Across the front of a laser cutter's bed runs a groove with a light strip in it. I need the piece that forms the floor of the groove and carries the strip.

- Two posts, 100 mm wide, stand with their middles 1378 mm left and right of the machine's centre. The piece is held on their front faces.
- The strip, 32 mm high and 2952 mm long, is stuck to a flat face 80 mm in front of the posts.
- The groove is 65 mm high. Its upper and lower sheets reach 15 mm behind that flat face.
- Side cheeks close the groove, 2956 mm apart.
- The strip's 4 mm cable has to get through to the back, 1262 mm right of centre.

Somebody will knock a knee or a trolley against it: allow 500 N in the middle. One per machine, 60 a year.

The strip's face must stand 80 mm off the posts over almost 3 m, so I fill that depth with a box section and avoid separate spacers. It is S235 tube, 80 x 60 x 3 mm, sawn to 2956 mm so that it ends at the cheeks.

Its height of 60 mm leaves 2.5 mm to the sheet above and below. With outside corners of 6 mm, 48 mm of the front face stays flat for the 32 mm strip.

Between the posts it spans 2656 mm. A knock of 500 N in the middle gives 500 x 2656 / 4 = 332 N m, or 19 MPa, and bends it by about 1.3 mm. A 3 mm wall is therefore plenty.

One 10 mm hole, drilled through both walls 1262 mm right of centre, lets the cable straight through to the back.

CAD program (CadQuery, mm):

```python
"""Light rail. The black floor of the front groove."""

import cadquery as cq

# w, h, wall; outside corners are 2 x wall
TOP_TUBE = (200, 200, 8)
LIGHT_RAIL = (80, 60, 3)
GIRDER_X = 1378
SIDE = GIRDER_X + TOP_TUBE[0] / 2
LOOM_X = 1249


def tube(size, length):
    w, h, wall = size
    bore = cq.Workplane().box(length, w - 2 * wall, h - 2 * wall).edges("|X").fillet(wall)
    return cq.Workplane().box(length, w, h).edges("|X").fillet(2 * wall).cut(bore)


cable_hole = (
    cq.Workplane("XZ")
    .center(LOOM_X + 13, 0)
    .circle(10 / 2)
    .extrude(LIGHT_RAIL[0], both=True)
)  # the light's cable

result = tube(LIGHT_RAIL, 2 * SIDE).cut(cable_hole)
```
